Each of the drone's four legs needs a joint to the flat underside of the body. The leg is a tube, 18 mm outside, that leans 24° from plumb. Take as datum the point where its axis meets the underside.

The tube ends 12 mm short of that point, measured along its axis, and has a 4.5 mm cross hole 35 mm from it, in the plane of the lean. Two M4 screws come down through the body in the same plane, 19 mm either side of the datum, and stand 6 mm out of the underside.

A hard landing sends about 0.4 kN up through the joint. Legs get bent and must be replaceable with hand tools. It lives in mud and rain. 240 a year.

The lean is built into this piece, so that the leg can stay a straight tube with a square end. It is milled from 6061-T6 along the leg's axis, then turned onto an angle plate, where the 24° face is cut and its threads are made square to it.

The barrel is 24 mm across and bored 18.2 mm, which leaves a 2.9 mm wall. The bore is 34 mm deep and has a floor: landing loads press the tube's end against it instead of shearing a bolt. The cross hole, 4.5 mm, only keeps the leg from dropping out, and one bolt frees it.

At the top the barrel widens to a 50 x 24 mm foot with rounded ends, enough to hold both M4 threads outside the bore. They are 8.5 mm deep, so the screws' 6 mm never reach the bottom.

The part in CadQuery (millimetres):

```python
"""Leg socket. The leg comes up along z."""

import cadquery as cq

M4_CLEAR = 4.5
M4_DEEP = 8.5
EDGE = 0.5  # lead-in chamfers
LEG_D = 18
LEG_SPLAY = 24
TEE_D = 24
SOCKET_L, SOCKET_BASE, SOCKET_W, SOCKET_SEAT, SOCKET_BOLT, SOCKET_SCREW = 46, 23, 50, 12, 35, 19
SOCKET_BORE = LEG_D + 0.2
SOCKET_FACE = cq.Workplane("XY").transformed(rotate=(-LEG_SPLAY, 0, 0))  # the face that lies on the bottom plate

foot = cq.Workplane("XY", origin=(0, 0, -SOCKET_L))
barrel = foot.circle(TEE_D / 2).extrude(SOCKET_L - SOCKET_BASE)
bore = foot.circle(SOCKET_BORE / 2).extrude(SOCKET_L - SOCKET_SEAT)
above = SOCKET_FACE.rect(2 * SOCKET_W, 2 * SOCKET_W).extrude(SOCKET_L)
screws = (
    SOCKET_FACE.pushPoints([(0, s * SOCKET_SCREW) for s in (1, -1)])
    .circle(2)  # M4
    .extrude(-M4_DEEP)
)
bolt = (
    cq.Workplane("XZ", origin=(0, 0, -SOCKET_BOLT))
    .circle(M4_CLEAR / 2)
    .extrude(SOCKET_W / 2, both=True)
)

socket = (
    cq.Workplane("XY", origin=(0, 0, -SOCKET_BASE))
    .slot2D(SOCKET_W, TEE_D, 90)
    .extrude(SOCKET_L)
    .union(barrel)
    .cut(bore)
    .faces("<Z")
    .edges(cq.selectors.RadiusNthSelector(0))
    .chamfer(EDGE)
    .cut(above)
    .cut(screws)
    .cut(bolt)
)

result = socket
```
